- Yearly need: 150. Holds the free end of a lead screw in a vacuum stage, baked at 120 °C.
- Datum: screw axis on the plate's inner face; depth outward, z up.
- Bearing 695, 13 × 4 mm, stands at depth 2.5 to 6.5. It must slide 0.3 mm either way as the stage warms.
- Screw-end fixing: 7 mm washer and M3 head, to depth 10.
- Base end face: M4 screws at y ±23.5 and 3 mm dowels, 10 long, at y ±15, all at z −24.
- Chamber plate at z −30, not to be touched.
- Retainer on the inner face: M3 at y ±11.5, z 0. As a hard stop it pushes outward with 480 N on the axis.
- User's foot on the outer face: M4 at y ±20, z −6 and 17.
- At assembly the bearing must be set sideways until the screw runs within 0.02 mm of the line of the table's rail.

The screw-end fixing reaches depth 10, which sets the thickness at 11 mm. The stop load bends the plate with 480 N × 24 mm = 11.5 N m at the row of base screws, where the holes leave about 34 mm of width. At 11 mm thick that is some 17 MPa, easy for 6061-T6. The plate is milled and bored.

The 13 mm seat is 7.5 mm deep, so the bearing has 1 mm to the floor and 2.5 mm to the retainer. A 10 mm hole behind it clears the washer and gives access to the M3, whose head stays 1 mm inside the outer face.

Tight dowel holes would fix the bearing where machining errors put it. These are 3.4 mm, so the plate can shift 0.2 mm each way before its two M4 are tightened. The foot ends 0.3 mm above the chamber plate. The retainer and foot threads go right through and trap no air.

The part in CadQuery (millimetres):

```python
"""Bearing plate. The origin is the brief's datum, but x runs across (the brief's y), y up (the brief's z) and z outward (the brief's depth)."""

import cadquery as cq

CLEAR = {2: 2.4, 3: 3.4, 4: 4.5}
EDGE = 0.4  # chamfer of outside edges
LEAD_IN = 0.3  # chamfer of bores
M4_CBORE_H = 4.3
AXIS_Z = 30  # screw above the mounting face
BODY_W = 56
END_SCREW_Y = 23.5
END_DOWEL_Y = 15
END_HOLE_Z = 6
PLATE_H = 52
END_PLATE_T = 11
PLATE_LIFT = 0.3  # the plate ends above the mounting face, so that the base alone seats on the chamber's plate
PLATE_SPAN = (PLATE_LIFT - AXIS_Z, PLATE_H - AXIS_Z)  # foot and top, from the screw's axis
PLATE_CBORE_D = 7.4
DOWEL_GUIDE_D = 3.4  # the bearing plate's dowels only guide it on: the screw's end sets it in line with the nuts before it is tightened
FIXTURE_Y, FIXTURE_Z = 20, (24, 47)  # four M4 for standing the stage on end
END_BEARING_D = 13
END_SEAT_H = 7.5
END_HOLE_D, RETAINER_SCREW_Y = 10, 11.5


def under(x, y, z):
    """A place on a face that looks down."""
    return cq.Location((x, y, z), (180, 0, 0))


def bore(d, depth):
    """The room of a bore under z = 0, with its lead-in."""
    return (
        cq.Workplane("XZ")
        .polyline([(0, 0), (d / 2 + LEAD_IN, 0), (d / 2, -LEAD_IN), (d / 2, -depth), (0, -depth)])
        .close()
        .revolve(360, (0, 0), (0, 1))
        .val()
    )


PLATE_SCREWS = [(s * END_SCREW_Y, END_HOLE_Z - AXIS_Z) for s in (-1, 1)]
PLATE_DOWELS = [(s * END_DOWEL_Y, END_HOLE_Z - AXIS_Z) for s in (-1, 1)]
FIXTURE_HOLES = [(s * FIXTURE_Y, z - AXIS_Z) for s in (-1, 1) for z in FIXTURE_Z]
RETAINER_HOLES = [(s * RETAINER_SCREW_Y, 0) for s in (-1, 1)]


def plate_blank(thickness, dowel_hole_d):
    """An end plate with the holes that fix it to the base; z = 0 is its inner face."""
    plate = (
        cq.Workplane("XY")
        .center(0, sum(PLATE_SPAN) / 2)
        .rect(BODY_W, PLATE_SPAN[1] - PLATE_SPAN[0])
        .extrude(thickness)
        .edges("|Z")
        .chamfer(EDGE)
        .faces("|Z")
        .edges()
        .chamfer(EDGE)
        .faces(">Z")
        .workplane(origin=(0, 0, 0))
        .pushPoints(PLATE_SCREWS)
        .cboreHole(CLEAR[4], PLATE_CBORE_D, M4_CBORE_H)
    )
    for x, y in PLATE_DOWELS:
        plate = plate.cut(bore(dowel_hole_d, thickness).moved(under(x, y, 0)))
    return plate


result = (
    plate_blank(END_PLATE_T, DOWEL_GUIDE_D)
    .cut(bore(END_BEARING_D, END_SEAT_H).moved(under(0, 0, 0)))
    .cut(bore(END_HOLE_D, END_PLATE_T).moved(cq.Location((0, 0, END_PLATE_T))))
    .faces(">Z")
    .workplane(origin=(0, 0, 0))
    .pushPoints(FIXTURE_HOLES)
    .hole(4)
    .faces(">Z")
    .workplane(origin=(0, 0, 0))
    .pushPoints(RETAINER_HOLES)
    .hole(3)
)
```
